- Covers the electronics of a 24 g indoor quadcopter and holds its flight board down at nose, tail and both sides.
- Datum: centre of the board's top face; nose toward −y, z up.
- Four guard rings: centres at x, y = ±22 mm, lips of 17.8 mm radius, tops at z 0.8. Stay outside them.
- Under the 0.8 mm board, at x = ±17.7: two posts with 1.1 mm pilot holes, 4.8 deep. The board has 1.8 mm holes there.
- Locating pin at y = −20.4: 1.2 mm across, top at z 1.4. The cover must seat one way round only.
- Foam pad at y = −11.5: 5.6 mm square, 3 thick, to be pressed to 2 all round a sensor that fits in a 3.2 mm circle.
- A 0.6 mm aerial wire rises from the board at x = 0, y = 15.2 and runs at z 4 for 24 mm toward the nose, turned 8° toward +x.
- Height available: 9.8 mm.
- Worst load: a 1 m fall on its back, 0.24 J.
- Moulds open straight; 60,000 a year.

The rings leave a four-pointed star, so the canopy is one: 41.8 × 51.6 mm, with hollow sides 0.25 mm from the lips. It is injection moulded in ABS with a 1 mm wall. The skirt leans 3° so that it leaves the mould straight.

Two 1.4 × 6 mm screws go through wells at the wing tips. Each well's floor, 0.9 mm thick with the pad under it, bears on the board, so the same screws clamp both. At the nose a sleeve with a 1.6 mm bore drops over the pin and presses on the board. At the tail a 1.4 mm stud does the pressing. Turned about, the stud lands on the pin and the canopy stands 1.4 mm high there, so the error shows.

A collar, 5 mm outside and 3.2 inside, ends 2 mm above the board and squeezes the foam. The raised spine, 8.8 mm above the board, clears the aerial. It also meets the floor first in a fall on the back, which is still to be tested.

The part in FreeCAD (millimetres):

```python
"""Canopy. Here z counts from the ground under the quadcopter's feet: the board's top face, the brief's datum, is at z 23.2."""

import FreeCAD as App
import Part
from FreeCAD import Vector
from math import acos, atan2, cos, radians, sin, tan

ARM = 22  # each shaft from both middle planes: a square of 44, 62 on the diagonal
ROTORS = {"front right": (-1, -1), "front left": (1, -1), "rear left": (1, 1), "rear right": (-1, 1)}
DRAFT = 0.9
WEB_DRAFT = 1.2
LIP_R = 17.8
BOARD_Z, BOARD_T = 22.4, 0.8
BOARD_TOP = BOARD_Z + BOARD_T
SCREW_X = 17.7
PIN_Y = 20.4
CANOPY_Z, CANOPY_TOP, CANOPY_WALL = 23.6, 32, 1
CANOPY_GAP, SKIRT_DRAFT = 0.25, 3  # the gap from the lips
WING_X, WING_R, END_Y, END_R = 17.2, 3.7, 22.4, 3.4  # round tips of the star
FLANK_SLOPE, SHOULDER_R, BLEND_R = 55, 1.2, 2
STRIP_STEP, STRIP_EDGE = 0.25, 0.3  # the strip stands proud of the facets beside it, with a bevelled edge
SPINE = [  # y, half width of the strip, its height, half width at the shoulder, its height
    (-23, 0.9, 28.6, 2.1, 28.2),
    (-18.4, 1.2, 29.7, 3.0, 28.9),
    (-13.8, 1.4, 30.6, 4.0, 29.5),
    (-9.2, 1.7, 31.4, 5.4, 30.0),
    (-4.6, 1.9, 31.9, 6.8, 30.3),
    (0, 1.9, CANOPY_TOP, 7.5, 30.4),
    (4.6, 1.9, 31.7, 6.8, 30.2),
    (9.2, 1.7, 31.0, 5.4, 29.7),
    (13.8, 1.4, 30.1, 4.0, 29.0),
    (18.4, 1.2, 29.0, 3.0, 28.2),
    (23, 0.9, 27.7, 2.1, 27.3),
]
WING = [(2, 30.5, 25), (7, 29.6, 19), (12, 28.1, 12), (17, 26.7, 10), (22, 25.7, 10)]  # x, height of the crown, its radius
WELL_D, WELL_FLOOR, WELL_WALL = 3, 24.1, 0.8
SCREW_HOLE = 1.8
SLEEVE_D, SLEEVE_BORE, SLEEVE_L = 3.2, 1.6, 4.8  # over the frame's pin, cored up to the wall
STUD_D = 1.4  # holds the board's tail down; turned about, the canopy stands on the pin with it
COLLAR_D, COLLAR_BORE = 5, 3.2  # presses the foam down all round the barometer
FOAM_T = 3
FOAM_SQUEEZE = 1
BAROMETER_AT = (0, -11.5)


def lean(height, angle=DRAFT):
    return height * tan(radians(angle))


def star(gap, wing_x, wing_r, end_r, z=0):
    """Four hollow sides that follow the rings at a gap, and run out on tangents into four round tips."""
    centre, hollow = Vector(ARM, ARM, 0), LIP_R + gap

    def tangent(tip, r, side):
        reach = centre - tip
        angle = atan2(reach.y, reach.x) + side * acos((hollow + r) / reach.Length)
        way = Vector(cos(angle), sin(angle), 0)
        return tip + way * r, centre - way * hollow

    a, b = tangent(Vector(wing_x, 0, 0), wing_r, -1)
    d, c = tangent(Vector(0, END_Y, 0), end_r, 1)
    middle = centre + ((b + c) * 0.5 - centre).normalize() * hollow
    edges = []
    for sx, sy in ROTORS.values():
        points = [Vector(sx * v.x, sy * v.y, z) for v in (a, b, middle, c, d)]
        if sx * sy > 0:  # from a wing to the nose or tail
            tip, after = Vector(0, sy * (END_Y + end_r), z), Vector(-sx * d.x, sy * d.y, z)
        else:  # and on to the other wing
            points.reverse()
            tip, after = Vector(sx * (wing_x + wing_r), 0, z), Vector(sx * a.x, -sy * a.y, z)
        p, q, m, r, s = points
        edges += [
            Part.makeLine(p, q),
            Part.Arc(q, m, r).toShape(),
            Part.makeLine(r, s),
            Part.Arc(s, tip, after).toShape(),
        ]
    return Part.Wire(edges)


def spine_section(row, wall):
    """Raised flat strip, two gentle facets, round shoulders and steep flanks."""
    y, strip, top, half, shoulder = row
    floor, sink = CANOPY_Z - 2, 1.06 * wall
    half, shoulder = half - 0.55 * wall, shoulder - sink + 0.55 * wall * (top - shoulder) / (half - strip)
    foot = half + (shoulder - floor) / tan(radians(FLANK_SLOPE))
    side = [(foot, floor), (half, shoulder), (strip + STRIP_EDGE, top - sink - STRIP_STEP), (strip, top - sink)]
    if wall:
        side[2:] = [(strip, top - sink - STRIP_STEP / 2)]
    foot, corner, *crest = [Vector(x, y, z) for x, z in side]

    # the round shoulder, tangent to flank and facet
    r = SHOULDER_R - wall / 2
    down, up = (foot - corner).normalize(), (crest[0] - corner).normalize()
    angle = down.getAngle(up) / 2
    start = corner + down * (r / tan(angle))
    middle = corner + (down + up).normalize() * (r / sin(angle) - r)
    end = corner + up * (r / tan(angle))

    def across(v):
        return Vector(-v.x, v.y, v.z)

    ridge = [end] + crest
    return Part.Wire([
        Part.makeLine(foot, start),
        Part.Arc(start, middle, end).toShape(),
        *Part.makePolygon(ridge + [across(v) for v in reversed(ridge)]).Edges,
        Part.Arc(across(end), across(middle), across(start)).toShape(),
        Part.makeLine(across(start), across(foot)),
        Part.makeLine(across(foot), foot),
    ])


def wing_section(row, wall):
    x, crown, radius = row
    floor, r = CANOPY_Z - 2, radius - 1.05 * wall
    half = r * sin(acos((floor - crown + radius) / r))
    a, b = Vector(x, -half, floor), Vector(x, half, floor)
    arch = Part.Arc(a, Vector(x, 0, crown - radius + r), b).toShape()
    return Part.Wire([arch, Part.makeLine(b, a)])


def canopy_form(wall=0):
    """The canopy as a solid; with a wall, the room inside it."""
    # everything stands on one flat floor, a little below the rim
    slab = Part.makeBox(100, 100, 20, Vector(-50, -50, CANOPY_Z - 1))
    spine = Part.makeLoft([spine_section(row, wall) for row in SPINE], True, False, False, 8)
    ends = []
    for row, side in ((SPINE[0], -1), (SPINE[-1], 1)):  # the section swings round nose and tail
        right = Part.makeBox(50, 2, 50, Vector(0, row[0] - 1, 0))
        half = Part.Face(spine_section(row, wall)).common(right).Faces[0]
        ends.append(half.revolve(Vector(0, row[0], 0), Vector(0, 0, side), 180))
    spine = spine.fuse(ends).common(slab)
    wing = Part.makeLoft([wing_section(row, wall) for row in WING], True, False, False, 8).common(slab)
    form = spine.fuse([wing, wing.mirror(Vector(0, 0, 0), Vector(1, 0, 0))]).removeSplitter()
    if not wall:  # the wings blend into the spine
        arches = [
            e for e in form.Edges
            if all(v.Z < CANOPY_Z for v in e.Vertexes)
            and e.CenterOfMass.z > CANOPY_Z
            and abs(e.CenterOfMass.x) < WING_X
            and abs(e.CenterOfMass.y) < WING_R
        ]
        form = form.makeFillet(BLEND_R, arches)
    insets = ((CANOPY_Z, wall), (CANOPY_TOP + 1, wall + lean(CANOPY_TOP + 1 - CANOPY_Z, SKIRT_DRAFT)))
    skirt = Part.makeLoft([star(CANOPY_GAP + inset, WING_X, WING_R - inset, END_R - inset, z) for z, inset in insets], True, True)
    return form.common(skirt)


def make_canopy():
    height = CANOPY_TOP - CANOPY_Z
    collar_at = Vector(*BAROMETER_AT, BOARD_TOP + FOAM_T - FOAM_SQUEEZE)
    collar = Part.makeCone(COLLAR_D / 2, COLLAR_D / 2 + lean(height), height, collar_at)
    collar = collar.cut(Part.makeCone(COLLAR_BORE / 2, COLLAR_BORE / 2 - lean(height), height, collar_at))

    # the wells join the wing tips fully
    well = Part.makeCone(WING_R, WING_R + lean(height), height, Vector(SCREW_X, 0, CANOPY_Z))
    posts = [well, well.mirror(Vector(0, 0, 0), Vector(1, 0, 0)), collar]
    for y, d in ((-PIN_Y, SLEEVE_D), (PIN_Y, STUD_D)):  # the sleeve over the frame's pin, and the stud
        posts.append(Part.makeCone(d / 2, d / 2 + lean(height), height, Vector(0, y, CANOPY_Z)))
    inside = canopy_form(CANOPY_WALL).cut(posts)

    canopy = canopy_form().cut(inside)
    feet, holes = [], []
    for x in (SCREW_X, -SCREW_X):  # pads that clamp the board
        feet.append(Part.makeCylinder(WELL_D / 2 + WELL_WALL, CANOPY_Z - BOARD_TOP, Vector(x, 0, BOARD_TOP)))
        holes.append(Part.makeCylinder(SCREW_HOLE / 2, height, Vector(x, 0, BOARD_TOP)))
        holes.append(Part.makeCone(WELL_D / 2, WELL_D / 2 + lean(height), height, Vector(x, 0, WELL_FLOOR)))
    feet.append(Part.makeCylinder(STUD_D / 2, CANOPY_Z - BOARD_TOP, Vector(0, PIN_Y, BOARD_TOP)))
    feet.append(Part.makeCylinder(SLEEVE_D / 2, CANOPY_Z - BOARD_TOP, Vector(0, -PIN_Y, BOARD_TOP)))
    holes.append(Part.makeCone(SLEEVE_BORE / 2, SLEEVE_BORE / 2 - lean(SLEEVE_L, WEB_DRAFT), SLEEVE_L, Vector(0, -PIN_Y, BOARD_TOP)))
    return canopy.fuse(feet).removeSplitter().cut(holes)


result = make_canopy()
Part.show(result)
```
